A hand-pumped ram stands on this piece. It must tilt fore and aft with the boom, and the ram with its pump must turn on top of it through 170°.

Datum is the tilt axis. There an M20 bolt clamps a greased sleeve, 24.5 mm across, between two plates 60 mm apart. The ram's flat underside is 40 mm above. In it are:
- a blind bore, 14 mm wide and 16 mm deep, on the ram's axis;
- a 6 mm pin, 6 mm above the underside, pointing inward and ending 5 mm from that axis, to keep the ram on;
- an 8 mm pin projecting 6 mm downward at a radius of 19 mm. It should stop the turning, at -5° and 165° from straight ahead.

The ram pushes down with 60 kN, 50% more at proof load. Oil and damp. 2,000 a year.

All the shapes but the cross bore and the stop are round about one axis, so I turn the foot from C45 bright bar, then mill and cross drill it. Blackening suits its oily place.

The body is 55 mm across, 2.5 mm clear of each plate. A 25 mm bore takes the sleeve, with a bearing pressure of 60 kN / (24.5 x 55) = 45 MPa. Below the bore 9.5 mm remains, which only holds the foot on.

The flat top carries the ram. The spigot is 13.8 mm wide and 15 mm long, so it centres the ram without touching the bore's end. A groove 6.5 mm wide, down to 9.6 mm diameter, lets the keeper pin run round freely.

An arc-shaped track, 10 mm wide and 7 mm deep, takes the stop pin, and its ends stop it at the two angles. The face that remains is 1,434 mm², so it bears 42 MPa. Between track and cross bore 20 mm of steel is left.

The model, in CadQuery:

```python
"""Ram foot. The ram swivels on its spigot; a pin in the groove keeps it on."""

from math import cos, degrees, radians, sin
import cadquery as cq

PIVOT_HOLE = {16: 22, 20: 25}
SWIVEL = -40
FOOT_D, FOOT_LOW, FOOT_TOP = 55, 22, 40
SPIGOT_D = 14
SPIGOT_L = 15
KEEPER_Z = 6
KEEPER_GROOVE = (9.6, FOOT_TOP + KEEPER_Z - 3.25, 6.5)  # diameter, start, width
SWIVEL_RANGE = (-100, 70)  # how far the ram turns each way from SWIVEL
SWIVEL_STOP = dict(d=8, length=16, out=6, radius=19, angle=135, track=10)  # a pin under the ram runs in a track in the foot
TRACK_PLAY = degrees((SWIVEL_STOP["track"] - SWIVEL_STOP["d"]) / 2 / SWIVEL_STOP["radius"])
TRACK_ENDS = [SWIVEL_STOP["angle"] + SWIVEL + end - s * TRACK_PLAY for end, s in zip(SWIVEL_RANGE, (-1, 1))]


def turned(*profile):
    """A solid of revolution about z, from (diameter, z) corners in rising order."""
    points = [(0, profile[0][1]), *[(d / 2, z) for d, z in profile], (0, profile[-1][1])]
    return cq.Workplane("XZ").polyline(points).close().revolve(360, (0, 0, 0), (0, 1, 0))


def polar(radius, angle):
    return radius * cos(radians(angle)), radius * sin(radians(angle))


top = FOOT_TOP + SPIGOT_L
groove_d, groove_start, groove_width = KEEPER_GROOVE
foot = turned(
    (FOOT_D - 4, -FOOT_LOW), (FOOT_D, 2 - FOOT_LOW), (FOOT_D, FOOT_TOP - 1), (FOOT_D - 2, FOOT_TOP),
    (SPIGOT_D - 0.2, FOOT_TOP),
    (SPIGOT_D - 0.2, groove_start), (groove_d, groove_start),
    (groove_d, groove_start + groove_width), (SPIGOT_D - 0.2, groove_start + groove_width),
    (SPIGOT_D - 0.2, top - 1), (SPIGOT_D - 2.2, top),
)

start, end = TRACK_ENDS
middle = (start + end) / 2
inner = SWIVEL_STOP["radius"] - SWIVEL_STOP["track"] / 2
outer = SWIVEL_STOP["radius"] + SWIVEL_STOP["track"] / 2
track = (
    cq.Workplane("XY", origin=(0, 0, FOOT_TOP))
    .moveTo(*polar(outer, start))
    .threePointArc(polar(outer, middle), polar(outer, end))
    .tangentArcPoint(polar(inner, end), relative=False)
    .threePointArc(polar(inner, middle), polar(inner, start))
    .tangentArcPoint(polar(outer, start), relative=False)
    .close()
    .extrude(-SWIVEL_STOP["out"] - 1)
)

pivot = cq.Workplane("XZ").circle(PIVOT_HOLE[20] / 2).extrude(100, both=True)

result = foot.cut(track).cut(pivot)
```
